The hook of a lashing ratchet swings on this piece, which passes 25 kN from a sleeve into the two cheeks of a frame. The cheeks are 3 mm thick, measure 60 mm over their outer faces and have 12.4 mm holes. The sleeve between them is 53.2 mm long, 22 mm outside, with a 12.6 mm bore, and must stay free to turn however hard the joint is tightened. A bought M10 lock nut to ISO 7040, 11.4 mm high and 16 mm across flats, closes the far end. The hook's bar sweeps round outside the cheeks, 14 mm from the axis. Vibration and road salt are constant; 100,000 a year.

A plain bolt would pull the cheeks onto the sleeve. I give it a 12 mm shank exactly 60 mm long, so the nut tightens on the shank's shoulder and the cheeks are not squeezed. The plain shank also runs through both holes, and no thread bears the load. Shear is 12.5 kN / 113 mm² = 111 MPa a side; the thick sleeve takes most of the bending.

Beyond the shoulder an undercut of 3 mm, two pitches long and 7.7 mm across, lets the nut run fully home. The M10 × 1.5 thread is 11 mm long and its end passes through the nut's locking ring.

The head is a 16 mm hexagon, 6.4 mm high, so one spanner size fits both ends. Its corners stay well inside the hook's 14 mm sweep.

The bolt is cold headed from 23MnB4, with thread and undercut rolled, hardened to 30 HRC (class 8.8) and zinc plated.

The model, in FreeCAD:

```python
"""Bolt."""

import math

import FreeCAD as App
import Part
from FreeCAD import Vector

FRAME_T = 3
INNER = 54  # takes 50 mm webbing to EN 12195-2
BOLT_D = 10
BOLT_L = 74
BOLT_TIP = 1
HEX_AF = 16
HEAD_H = 6.4
SHANK_D, UNDERCUT_D, UNDERCUT_L = 12, 7.7, 3  # the plain shank runs through both cheeks, and the nut is tightened on its shoulder
CHEEK_Y = INNER / 2 + FRAME_T
BOLT_THREAD = BOLT_L - 2 * CHEEK_Y - UNDERCUT_L

DOWN = Vector(0, 0, -1)

# the cone's seam lies at the middle of a flat, so each corner gets one whole face
head_cone = Part.makeCone(HEX_AF / 2 + 2 * HEAD_H, HEX_AF / 2, HEAD_H)
head_cone.rotate(Vector(0, 0, 0), Vector(0, 0, 1), 30)

hex_r = HEX_AF / math.cos(math.pi / 6) / 2
corners = [
    Vector(hex_r * math.cos(i * math.pi / 3), hex_r * math.sin(i * math.pi / 3), 0)
    for i in range(6)
]
hexagon = Part.Face(Part.makePolygon(corners + corners[:1]))
head = hexagon.extrude(Vector(0, 0, HEAD_H)).common(head_cone)

shank = Part.makeCylinder(SHANK_D / 2, 2 * CHEEK_Y, Vector(0, 0, 0), DOWN)
undercut = Part.makeCylinder(UNDERCUT_D / 2, UNDERCUT_L, Vector(0, 0, -2 * CHEEK_Y), DOWN)
thread = Part.makeCylinder(
    BOLT_D / 2, BOLT_THREAD - BOLT_TIP, Vector(0, 0, -2 * CHEEK_Y - UNDERCUT_L), DOWN
)
tip = Part.makeCone(
    BOLT_D / 2, BOLT_D / 2 - BOLT_TIP, BOLT_TIP, Vector(0, 0, BOLT_TIP - BOLT_L), DOWN
)

bolt = head.multiFuse([shank, undercut, thread, tip]).removeSplitter()

result = bolt
Part.show(result)
```
